We need the end cover of a small gripper. It hides two racks and a pinion, lets two posts out to the jaws, and stops the jaws at both ends of their travel.

z = 0 is the face it is screwed to, x = y = 0 the tool's axis. That face is 60 × 82 mm (x by y), its corners trimmed to a 97 mm circle, with M3 threads below it at (0, ±30). Inside, the racks sweep x = 8 to 28, y = −30.5 to 34, and the same turned half round the axis. Their screw heads reach z = 4.7, and the pinion's shaft z = 3.7.

The posts are 7.5 × 18 mm with 3 mm corners. One is centred on x = 19.5 and travels from y = 0 to 25; the other is its half-turn image. The jaws pass over at z = 9.7. The drive gives each jaw 133 N, but the jaw that meets its stop first takes both shares, 267 N. It is wiped daily. 3,000 a year.

The cover has 9.7 mm of height under the jaws. I make it 8.7 mm, which leaves them 1 mm, and mill it from 6061-T6, anodised for wiping. Its outline continues the face below, with a 2 mm chamfer round the top.

Inside, an H-shaped pocket 6.2 mm deep clears the screw heads by 1.5 mm and leaves a 2.5 mm roof. The racks sweep out to 28 mm, so the side walls come down to 1.5 mm; the end walls are 3 mm. Between the racks two lands, 13 mm wide, stay solid for the screws, whose heads sink 5 mm.

Two slots, 8.5 × 43 mm, let the posts through. Their length is the post's 18 mm plus 25 mm of travel, so the slot ends are the stops. With 267 N on 1.5 mm of flat and 2.5 mm of roof, the pressure is 71 MPa, about a quarter of the alloy's yield strength of 276 MPa. The slots have no wipers, so splashes can enter there.

The part in OpenSCAD (millimetres):

```openscad
// Gripper nose. Here z counts from the robot's tool face: the brief's z = 0 is NOSE_Z, 109.3, the top of a plate and a gasket that lie on the gripper's head.

$fn = 96;
eps = 0.01;

SCREW_HOLE = 3.4;  // M3
HEAD = [60, 82];
HEAD_CORNER_R = 48.5;
HEAD_TOP = 106;
NOSE_GASKET = [1.5, 1.3];  // free, squeezed
NOSE_PLATE = 2;
NOSE_TOP = 118;
NOSE_EDGE = 2;
RAIL_X = 19.5;
RACK_ROOM = [57, 76, 13, 22];  // wide, long; width and start of the lands between the racks
RACK_ROOM_R = 3.2;
NOSE_WALL = 2.5;
NOSE_SCREW_Y = 30;
NOSE_SEAT = [6.2, 5];  // diameter, depth
POST = [RAIL_X, 7.5, 18];  // x, size in x and y; its middle lies on the jaw's gripping face
POST_SLOT_R = 3.2;
JAW_STROKE = 25;
NOSE_Z = HEAD_TOP + NOSE_GASKET[1] + NOSE_PLATE;
NOSE_H = NOSE_TOP - NOSE_Z;

SIDES = [0, 180];

// H-shaped pocket for racks and pinion.
module rack_room() {
    land = RACK_ROOM[1] / 2 - RACK_ROOM[3];
    offset(r = -RACK_ROOM_R) offset(r = 2 * RACK_ROOM_R) offset(delta = -RACK_ROOM_R)
        difference() {
            square([RACK_ROOM[0], RACK_ROOM[1]], center = true);
            for (side = SIDES)
                rotate(side)
                    translate([-RACK_ROOM[2] / 2, RACK_ROOM[3]])
                        square([RACK_ROOM[2], land + 1]);
        }
}

// Head outline, chamfered around the top.
module nose_body() {
    intersection() {
        hull() {
            linear_extrude(NOSE_H - NOSE_EDGE)
                square(HEAD, center = true);
            linear_extrude(NOSE_H)
                square([HEAD[0] - 2 * NOSE_EDGE, HEAD[1] - 2 * NOSE_EDGE], center = true);
        }
        rotate_extrude($fn = 360)
            polygon([
                [0, 0],
                [HEAD_CORNER_R, 0],
                [HEAD_CORNER_R, NOSE_H - NOSE_EDGE],
                [HEAD_CORNER_R - NOSE_EDGE, NOSE_H],
                [0, NOSE_H]
            ]);
    }
}

// The ends of this slot stop the jaw.
module post_slot() {
    translate([POST[0], JAW_STROKE / 2])
        offset(r = POST_SLOT_R) offset(delta = -POST_SLOT_R)
            square([POST[1] + 1, POST[2] + JAW_STROKE], center = true);
}

module screw_hole() {
    translate([0, NOSE_SCREW_Y, -eps])
        cylinder(d = SCREW_HOLE, h = NOSE_H + 2 * eps);
    translate([0, NOSE_SCREW_Y, NOSE_H - NOSE_SEAT[1]])
        cylinder(d = NOSE_SEAT[0], h = NOSE_SEAT[1] + eps);
}

module nose() {
    difference() {
        nose_body();
        translate([0, 0, -eps])
            linear_extrude(NOSE_H - NOSE_WALL + eps)
                rack_room();
        for (side = SIDES)
            rotate(side) {
                translate([0, 0, -eps])
                    linear_extrude(NOSE_H + 2 * eps)
                        post_slot();
                screw_hole();
            }
    }
}

translate([0, 0, NOSE_Z])
    nose();
```
